The robot's arm bolts to this flange, which is also the inner ring of the gear's output bearing. Its underside is the datum; heights run toward the arm.

- Below: the flexspline's boss, 23 mm across, on a friction shim. Six M4 bolts come up on a 17 mm circle, from 30°, and reach 6.9 mm in. A 10.97 mm spigot enters by 2.8 mm and centres the two.
- Around: 28 crossed rollers, 4 mm in diameter, on a 36.2 mm pitch circle at 4.3 mm. The fixed ring's bore is 37.2 mm.
- Above: a lip seal, 31 × 39 × 3 mm, lying from 9.2 to 12.2 mm.
- Arm: six M4 screws on a 23 mm circle, from 0°, needing 8 mm of thread. Its face meets the flange at 12.8 mm.

Peak torque 36 N m, tilting moment 41 N m, at up to 142 rpm. Greased inside, open to workshop dust outside. Quantity: 10,000 a year.

Race, seal land and two thread circles have to share 35 mm of diameter. One piece of 100Cr6 does it. The race and the seal land are induction hardened and ground, while the threads stay soft. The worst roller presses with 4 × 41/(0.0181 × 28 × sin 45°) = 458 N.

It is turned, with a 90° V at 4.3 mm height and a relief in its root for the grinding wheel. The outside is 35.2 mm, 1 mm clear of the fixed ring all round. Above the race it steps down to 31 mm for the seal. The arm's face is 29 mm across and stands 0.5 mm over that land, so the arm can't rub on the seal's surface.

The two thread circles are offset by 30°, which leaves 1.9 mm between holes. The arm's threads come within about 1.6 mm of the race's relief. The boss threads go right through, and locking compound has to seal them.

CAD program (CadQuery, mm):

```python
"""Cup 14 output flange. Its underside, the datum for heights, lies at z = 21.2; z runs toward the arm."""

from math import radians, sqrt, tan
import cadquery as cq

RACE_GAP = 0.5  # from the rollers' pitch circle to each ring
ROLLER_PLAY = 0.0  # in the V: the rollers are picked from graded ones, to a light preload
RELIEF_W, RELIEF_DEPTH = 1, 0.2  # the groove in a V's root, where the grinding wheel runs out
SEAL_SINK = 0.3  # a lip seal lies this far under the fixed ring's face, which lies as far under the arm's
EDGE = 0.5
FINE = 0.3
PITCH = 0.7  # M4, ISO 261
CORE = 3.3  # tap drill

top = 34
boss_top = 21
race_d, race_z, roller = 36.2, 25.5, 4
output_d, face_d = 31, 29
seal_w = 3
output_bore = 11
outputs_d, outputs_count, outputs_size, outputs_depth = 23, 6, 4, 8
boss_screws_d, boss_screws_count, boss_screws_size, boss_screws_start = 17, 6, 4, 30
FACE_STEP = 0.5  # a cup's output face stands this far over the land of its seal
SHIM = 0.2

# A crossed roller race: a square standing on its corner, which reaches so far from its middle
reach = (roller + ROLLER_PLAY) / sqrt(2)
root = race_d / 2 - reach
mouth = reach - RACE_GAP

bore, outside, step = output_bore / 2, race_d / 2 - RACE_GAP, top - SEAL_SINK * 3 - seal_w
bottom = boss_top + SHIM

flange = (
    cq.Workplane("XZ")
    .moveTo(bore + FINE, bottom)
    .lineTo(outside - FINE, bottom)
    .lineTo(outside, bottom + FINE)
    # the raceway from below to above, with the relief in its root
    .lineTo(outside, race_z - mouth)
    .lineTo(root + RELIEF_W / 2, race_z - RELIEF_W / 2)
    .lineTo(root - RELIEF_DEPTH, race_z - RELIEF_W / 2)
    .lineTo(root - RELIEF_DEPTH, race_z + RELIEF_W / 2)
    .lineTo(root + RELIEF_W / 2, race_z + RELIEF_W / 2)
    .lineTo(outside, race_z + mouth)
    # the seal's land and the output face
    .lineTo(outside, step - FINE)
    .lineTo(outside - FINE, step)
    .lineTo(output_d / 2 + EDGE, step)
    .tangentArcPoint((output_d / 2, step + EDGE), relative=False)
    .lineTo(output_d / 2, top - FACE_STEP - FINE)
    .lineTo(output_d / 2 - FINE, top - FACE_STEP)
    .lineTo(face_d / 2, top - FACE_STEP)
    .lineTo(face_d / 2, top)
    .lineTo(bore + EDGE, top)
    .lineTo(bore, top - EDGE)
    .lineTo(bore, bottom + FINE)
    .close()
    .revolve(360, (0, 0, 0), (0, 1, 0))
)

# A blind tapped hole, down from z = 0: the thread at its major diameter, and the tap drill's hole beyond
core, floor = CORE / 2, -(outputs_depth + 3 * PITCH)
tapped = (
    cq.Workplane("XZ")
    .polyline([
        (0, 0), (outputs_size / 2, 0), (outputs_size / 2, -outputs_depth),
        (core, -outputs_depth), (core, floor), (0, floor - core * tan(radians(20))),
    ])
    .close()
    .revolve(360, (0, 0, 0), (0, 1, 0))
)

face = cq.Workplane("XY", origin=(0, 0, top))
flange = flange.cut(
    face.polarArray(outputs_d / 2, 0, 360, outputs_count)
    .eachpoint(lambda loc: tapped.val().moved(loc))
)

result = (
    flange.copyWorkplane(cq.Workplane("XY", origin=(0, 0, top)))
    .polarArray(boss_screws_d / 2, boss_screws_start, 360, boss_screws_count)
    .hole(boss_screws_size)
)
```
